This plate carries the cloth under a mopping robot. Datum: the robot's centre on the floor, y to the rear.

- It rises 5 mm and sinks 1 mm, guided in two chassis bores, 8.4 mm at the top, at x ±50, y 123, z 19 to 43. The chassis floor is at z 19. A yoke with 3.3 mm holes lifts it at z 44.
- Springs, 11.5 mm across, push down round both guides with 3 N each.
- A strip, 173 × 33.5 mm, centred at y 96.75, shakes ±1.5 mm along x. It hangs on 5.1 mm posts at x ±60, y 97, under 8 mm washers at z 13.15.
- Its motor stands at y 102 on z 17: 6 mm nose, M2 holes 8.5 mm fore and aft. The chassis floor has a 29 mm hole over the motor, and recesses of 14 × 10 mm, 2.2 mm deep, over the washers and their screws.
- An ABS cloth rail, 7.5 × 5 mm, lies at y 55.5 to 63, z 3 to 8. The cloth is 302 mm wide, its back at z 3. Its bead slides into the rail from the side, up to a 2.2 mm screw at x −144, y 58.
- Hook tapes, 1 mm thick, hold the cloth under the plate. Each has a 10 mm notch at radius 153 mm, 55° and 125° round from +x.
- Water comes through a drip elbow with a 3.6 mm spigot, pressed in at x 26, y 71.
- The body's radius is 173.5 mm; the cover ahead ends at y 46 at the sides, and at y 39.5 from x −90 to 60.

It gets wet daily. 200,000 a year.

Guides, motor seat, strip and rail all have to keep their places relative to each other, so I mould them as one piece. ABS stands water and welds to the rail.

The base is a tray with a 2 mm floor and an upright rim, which stiffens its 308 mm width. The rim ends at z 13.5. Lifted 5 mm, it stops 0.5 mm short of the chassis floor.

Over the strip the floor rises to a 2 mm roof. The recess is 179 × 35.5 mm, so 1.5 mm remains at each end of the stroke. Slots of 8.7 × 5.3 mm let the posts travel 3 mm, and the washers bridge them.

Two posts grow from the floor to z 44, 8 mm thick at the top, with 0.4 mm of play in the bores when down and 0.3 mm when lifted. They taper with the bores and are cored from below, so they don't sink. The springs stand round them on the floor.

A raised seat carries the motor, and a bed with 0.1 mm of play either side takes the rail.

That bed crosses the tray from rim to rim and stands 4 mm above the floor, so with drains ahead of it only, up to 4 mm of water would stay behind it. The floor therefore has two 3.4 mm holes ahead of the bed and two behind it, at x ±130, y 70.

The part in build123d (millimetres):

```python
"""Mop plate."""

from math import acos, copysign, cos, radians, sin, tan
from build123d import *

DRAFT, DEEP_DRAFT = 1, 0.6
SCREWS = {2.2: (1.7, 2.5, 4.8, 5), 2.9: (2.3, 3.3, 6.2, 6.8), 3.5: (2.8, 3.9, 7.2, 8)}
SMALL, MEDIUM, LARGE = SCREWS
SIDES = (-1, 1)
SKIN = 2
PAN = 19
MOTOR_HOLES = 8.5
MOP_Z, MOP_FRONT, MOP_LIFT, STRIP, STRIP_POSTS = 4, 51, 5, (-86.5, 86.5, 80, 113.5), [(s * 60, 97) for s in SIDES]
SHAKER, THROW, SHAKER_Z = (0, 102), 1.5, 17
MOP_POSTS = [(s * 50, 123) for s in SIDES]
YOKE_Z = 44
DRIP = (26, 71)
DRIP_Z = 10
RAIL = (55.5, 63, 3, 8)
BEAD_STOP = (-144, 58)
TAPE_ANGLES, TAPE_NOTCH = (55, 125), (153, 10)


def outline(*corners):
    """A polygon; a third number rounds that corner."""
    points, runs = [Vector(*c[:2]) for c in corners], []
    for k, corner in enumerate(corners):
        here = points[k]
        if len(corner) > 2 and corner[2] > 0:
            a, b = (points[k - 1] - here).normalized(), (points[(k + 1) % len(points)] - here).normalized()
            half, r = acos(a.dot(b)) / 2, corner[2]
            runs.append((here + a * (r / tan(half)), here + (a + b).normalized() * (r / sin(half) - r), here + b * (r / tan(half))))
        else:
            runs.append((here,))
    edges = []
    for run, following in zip(runs, runs[1:] + runs[:1]):
        if len(run) == 3:
            edges.append(Edge.make_three_point_arc(*run))
        if (following[0] - run[-1]).length > 1e-6:
            edges.append(Edge.make_line(run[-1], following[0]))
    return Face(Wire(edges))


def rect(u0, u1, v0, v1, r=0, grow=0):
    (u0, u1), (v0, v1), r = sorted((u0, u1)), sorted((v0, v1)), max(r + grow, 0) if r else 0
    return outline((u0 - grow, v0 - grow, r), (u1 + grow, v0 - grow, r), (u1 + grow, v1 + grow, r), (u0 - grow, v1 + grow, r))


def around(at, width, height, r=0):
    return rect(at[0] - width / 2, at[0] + width / 2, at[1] - height / 2, at[1] + height / 2, r)


def disc(d, at=(0, 0)):
    return Face(Wire.make_circle(d / 2, Plane((at[0], at[1], 0))))


def discs(d, places):
    return [disc(d, at) for at in places]


def polar(r, angle, centre=(0, 0)):
    return centre[0] + r * cos(radians(angle)), centre[1] + r * sin(radians(angle))


def plane(along, at=0):
    return {"x": Plane.YZ.offset(at), "y": Plane.XZ.offset(-at), "z": Plane.XY.offset(at)}[along]


def prism(sketch, start, end, draft=0, along="z"):
    """The sketch extruded from start to end, narrowing on the way by the draft."""
    way = Vector(*(float(along == axis) for axis in "xyz")) * (end - start)
    face = plane(along, start) * sketch.face()
    solid = Solid.extrude(face, way)
    if draft:
        walls = [f for f in solid.faces() if abs(f.normal_at().dot(way.normalized())) < 0.01]
        solid = solid.draft(walls, Plane(face.center(), z_dir=way), draft)
    return solid


def pad(sketches, start, end, draft=0, along="z", mode=Mode.ADD):
    add([prism(s, start, end, draft, along) for s in (sketches if isinstance(sketches, list) else [sketches])], mode=mode)


def pocket(sketches, start, end, draft=0, along="z"):
    pad(sketches, start, end, draft, along, Mode.SUBTRACT)


def joined(first, *others):
    return first.fuse(*others).clean()


def inside_corners(piece, *levels, longer=0):
    """The edges at which two faces meet in a sharp inside corner: at these heights only, if any are given."""
    level = lambda edge: not levels or any(abs((edge @ 0.2).Z - z) + abs((edge @ 0.8).Z - z) < 0.001 for z in levels)
    normals = {}
    for face in piece.faces():
        for edge in face.edges():
            if edge.length > longer and level(edge):
                normals.setdefault(edge, []).append(face.normal_at(edge @ 0.5))
    return [edge for edge, pair in normals.items() if pair[-1].cross(pair[0]).dot(edge % 0.5) > sin(radians(50))]


def blended(solid, wall):
    """The solid with its inside corners rounded with half the wall."""
    return solid.fillet(wall / 2, inside_corners(solid))


def rooted(solid, z, wall):
    """A rib or post with the fillets on which it stands on a floor at this height."""
    floor = prism(rect(-300, 300, -300, 300), z, z - copysign(5, solid.center().Z - z))
    return (blended(joined(solid, floor), wall) - floor).solid()


TAPE_NOTCHES = [polar(TAPE_NOTCH[0], a) for a in TAPE_ANGLES]


def mop_plan(inset=0):
    g = inset
    front = outline((-154 + g, 200), (-154 + g, 64), (-149 + g, 61), (-149 + g, MOP_FRONT + g, 3), (-97, MOP_FRONT + g), (-88, 42 + g), (58, 42 + g), (67, MOP_FRONT + g), (149 - g, MOP_FRONT + g, 3), (149 - g, 61), (154 - g, 64), (154 - g, 200))
    return ((front & disc(2 * (172.5 - g))) - disc(2 * (13 + g), (0, 177))).face()


top, roof = MOP_Z + SKIN, 11
with BuildPart() as plate:
    pad(mop_plan(), MOP_Z, PAN - MOP_LIFT - 0.5, DRAFT)
    pocket(mop_plan(SKIN), top, PAN, -DRAFT)
    fillet(inside_corners(plate, top), SKIN / 2)
    pad(rect(*STRIP, 3, 3) + rect(STRIP[0] - 5.2, STRIP[1] + 5.2, STRIP[2] - 3, STRIP[3] + 3, 4), MOP_Z, roof + SKIN, DRAFT)
    pad(disc(26, SHAKER), roof, SHAKER_Z, DRAFT)
    pocket(rect(STRIP[0] - 3, STRIP[1] + 3, STRIP[2] - 1, STRIP[3] + 1, 3), MOP_Z, roof, DRAFT)
    fillet(inside_corners(plate, top, roof), SKIN / 2)
    pocket(disc(22, SHAKER), roof, SHAKER_Z - SKIN, DRAFT)
    pocket([disc(6.4, SHAKER)] + discs(2.2, [(SHAKER[0], SHAKER[1] + s * MOTOR_HOLES) for s in SIDES]), roof, SHAKER_Z)
    pocket([around(at, 5.3 + 2 * THROW + 0.4, 5.3, 2.6) for at in STRIP_POSTS], roof, roof + SKIN)
    pad(discs(8, MOP_POSTS), YOKE_Z, MOP_Z + 1, -0.5)
    pocket(discs(4.6, MOP_POSTS), MOP_Z, YOKE_Z - 12, 0.5)
    pocket(discs(SCREWS[MEDIUM][0], MOP_POSTS), YOKE_Z, YOKE_Z - 9.5)
    pad(disc(7, DRIP), top - 1, DRIP_Z - 2.5, DRAFT)
    add(rooted(prism(rect(-160, 160, RAIL[0] - SKIN, RAIL[1] + SKIN), top - 1, RAIL[3] + SKIN, DRAFT), top, SKIN) & prism(mop_plan(1), MOP_Z, PAN))
    pocket([disc(3.5, DRIP)] + discs(3.4, [(-76, 48.5), (33, 48.5), (-130, 70), (130, 70)]), MOP_Z, 13)  # drip elbow, and drains ahead of the rail's bed and behind it
    pocket(rect(-160, 160, RAIL[0] - 0.1, RAIL[1] + 0.1), MOP_Z, RAIL[3], 0.5)  # bed of the cloth's rail
    pad(rect(BEAD_STOP[0] - 2.4, BEAD_STOP[0] + 2.4, RAIL[0] - 1, RAIL[1] + 1), RAIL[3] + 1, RAIL[3] - 1, DRAFT)
    pad(disc(SCREWS[SMALL][2], BEAD_STOP), RAIL[3] + 1, PAN - MOP_LIFT - 0.5, DEEP_DRAFT)
    pocket(disc(SCREWS[SMALL][0], BEAD_STOP), PAN, RAIL[3] - 1)
    pad(discs(8, TAPE_NOTCHES + [(0, 128)]), top - 1, top + 1.5, DRAFT)
    pocket(discs(5, TAPE_NOTCHES + [(0, 128)]), MOP_Z, top - 0.5, DRAFT)

result = plate.part
```
